A kiosk robot speaks through a loudspeaker on each side of its head. This part holds one of them and looks like an ear.

It sits on a flat wall, 3 mm thick. About its centre, that wall has a 10 mm hole for the lead and three 3.2 mm holes on a 25 mm radius, at 90, 210 and 330°. Screws come through them from inside the head.

The speaker has a 40 mm flange, 2 mm thick; behind it the basket is 34 mm across and 9 mm deep. A domed grille, 60 mm across, covers it. Speaker and grille are both glued to this part. The grille has a small moulding scar under its rim at 0°, which must not lift it.

Children will pull at it, and it is wiped daily. Two per kiosk, 2,000 a year.

The ear is a round ABS moulding, open toward the head, so it leaves a plain two-part mould. It is 82 mm across at the wall and narrows to 64 mm at 19 mm out, which gives small fingers a slope and little to grip.

Speaker and grille share one seat, 17 mm out and 2.5 mm thick. Its 34.4 mm bore lets the basket through and leaves a ledge of nearly 3 mm for the flange. The 9 mm basket then stays 8 mm clear of the wall, with room for the lead. A 2 mm step round the seat centres the grille, and a relief 0.8 mm deep at 0° clears its scar.

Three bosses behind the seat take tapping screws from inside the head, so no screw shows. The ear's own gate is on a small upright pad at the foot of its outer wall, on the underside, clear of the face that meets the head.

The model, in CadQuery:

```python
"""Ear."""

from math import cos, hypot, radians, sin, tan
import cadquery as cq

DRAFT = 1
ROOT_R = 0.6
GATE_PAD, GATE_RELIEF = (4, 1.6, 1.4), 0.8  # a gate's scar stands free on a pad at the foot of a sloping wall, or in a relief of its seat
PILOT = {2.2: 1.7, 2.9: 2.3}  # tapping screws in ABS
EAR_D = 82
EAR_L = 19
GRILLE_D = 60
EAR_SEAT_Z = 17
EAR_SCREWS = [(25 * cos(radians(a)), 25 * sin(radians(a))) for a in (90, 210, 330)]
SPEAKER_BASKET = 34


def slope(degrees):
    return tan(radians(degrees))


def posts(points, d, root, tip):
    """Drafted round bosses along z, d across at their tip."""
    height = abs(tip - root)
    radii = (d / 2 + height * slope(DRAFT), d / 2)
    cone = cq.Solid.makeCone(*(radii if tip > root else radii[::-1]), height)
    return cq.Workplane("XY", origin=(0, 0, min(root, tip))).pushPoints(points).eachpoint(cone)


def pilots(points, thread, depth):
    """Cored holes for tapping screws that enter at the points and run along z."""
    mouth = PILOT[thread] / 2 + 0.05
    cone = cq.Solid.makeCone(mouth, mouth - depth * slope(0.6), depth)
    return cq.Workplane("XY").pushPoints(points).eachpoint(cone)


def rib(at, length, width, root, tip):
    """A drafted rib along z, length by width at its tip."""
    grow = 2 * abs(tip - root) * slope(DRAFT)
    return (
        cq.Workplane("XY", origin=(*at, root))
        .rect(length + grow, width + grow)
        .workplane(offset=tip - root)
        .rect(length, width)
        .loft(ruled=True)
    )


def gate_pad(x, y):
    """An upright land just inside the point where a rim crosses the x or the y axis."""
    width, depth, height = GATE_PAD
    inset = 1 - depth / 2 / hypot(x, y)
    return rib((x * inset, y * inset), *((depth, width) if x else (width, depth)), 0, height)


GRILLE_WALL = 1.8

r, top, bore, wall = EAR_D / 2, GRILLE_D / 2 + 0.2, SPEAKER_BASKET / 2 + 0.2, 2.5
under = EAR_SEAT_Z - wall

ear = (
    cq.Workplane("XZ")
    .moveTo(r, 0)
    .sagittaArc((top + 1.6, EAR_L), 0.8)
    .lineTo(top, EAR_L)
    .lineTo(top, EAR_SEAT_Z)
    .lineTo(bore, EAR_SEAT_Z)
    .lineTo(bore, under)
    .lineTo(top + 0.2, under)
    .sagittaArc((r - 3, 0), -0.5)
    .close()
    .revolve(360, (0, 0, 0), (0, 1, 0))
)
ear = ear.union(posts(EAR_SCREWS, 6, under, 0))

# the roots of the posts and of the outer wall, but not the rim of the bore
ear = (
    ear.edges("%CIRCLE")
    .filter(lambda e: abs(e.Center().z - under) < 0.01 and abs(e.radius() - bore) > 0.01)
    .fillet(ROOT_R)
)

ear = ear.cut(pilots(EAR_SCREWS, 2.9, 14))
ear = ear.union(gate_pad(0, -r))
ear = ear.cut(
    rib((GRILLE_D / 2 - GRILLE_WALL, 0), 2 * GRILLE_WALL, GATE_PAD[0], EAR_SEAT_Z, EAR_SEAT_Z - GATE_RELIEF)
)  # for the grille's gate

result = ear
```
